Dry carrier falls from a turning pot towards a fan's jet, and we want a small stream of air blown back across it to break it up. There is no spare fan, so take the air from the jet. Datum: the centre of the 252 mm outlet; forward is the way it blows. The pot is above, with its lowest line rising from 330 forward, 245 up, to 510 forward, 349 up; its axis is 3 mm to the inner side. The intake should face the jet at 110 forward, 69 to the inner side, 14 up. The outlet should be near 360 forward, 17 to the inner side, 175 up, pointing back and outwards. A flat strut, 4.8 thick and 43 wide, comes down in the vertical plane 69 to the inner side, centred 182 forward. The jet runs at 9.5 m/s in damp air. 80 a year.

A plain bent tube does this with no moving part: the open end catches the jet's pressure, about 0.5 × 1.2 × 9.5² = 54 Pa, and the other end lets it out under the pot.

I use stainless tube, 22 mm outside with a 1.5 mm wall, which can be welded to the strut's edge and does not rust. The straight leg is 284 long and rises 31 degrees in the strut's own plane, so the strut meets it on its centre line.

One bend of 135 degrees turns the air back and outwards. From a level sideways curl it is turned 10 degrees upwards about the straight leg, which leaves the outlet pointing 15 degrees down. Its centre-line radius is only 28 mm, which keeps the hook compact, but the outer wall stretches by 11/28, 39 %. That needs soft tube and a mandrel, and leaves about 1.1 mm of wall there.

Only 6 mm of straight follows the bend. No clamp can grip that, so the tube is bent long and cut back.

CAD program (build123d, mm):

```python
"""Air tube. Scoops air from the jet and blows it back across the stream that falls from the pot.

The origin is the centre of the intake: 110 forward, 69 to the inner side and 14 up from the brief's datum.
X points outwards, to the right as the jet blows, Y forward and Z up.
"""

import math
from build123d import *

AIR_D = 22
AIR_WALL = 1.5
AIR_RISE = 31
AIR_L = 284
AIR_BEND = 28
AIR_TURN = 135
AIR_LEAN = 10
AIR_TIP = 6
X = Vector(1, 0, 0)
CUT = Mode.SUBTRACT


def sin(degrees):
    return math.sin(math.radians(degrees))


def cos(degrees):
    return math.cos(math.radians(degrees))


AIR_WAY = Vector(0, cos(AIR_RISE), sin(AIR_RISE))
AIR_HOOK = X * cos(AIR_LEAN) + X.cross(AIR_WAY) * sin(AIR_LEAN)  # the side that the tube's end curls to

knee = AIR_WAY * AIR_L
with BuildPart() as air:
    with BuildLine() as path:
        Line((0, 0, 0), knee)
        hook = TangentArc(knee, knee + (AIR_WAY * sin(AIR_TURN) + AIR_HOOK * (1 - cos(AIR_TURN))) * AIR_BEND, tangent=AIR_WAY)
        Line(hook @ 1, hook @ 1 + (hook % 1) * AIR_TIP)
    with BuildSketch(Plane((0, 0, 0), X, AIR_WAY)):
        Circle(AIR_D / 2)
        Circle(AIR_D / 2 - AIR_WALL, mode=CUT)
    sweep(path=path.line)

result = air.part
```
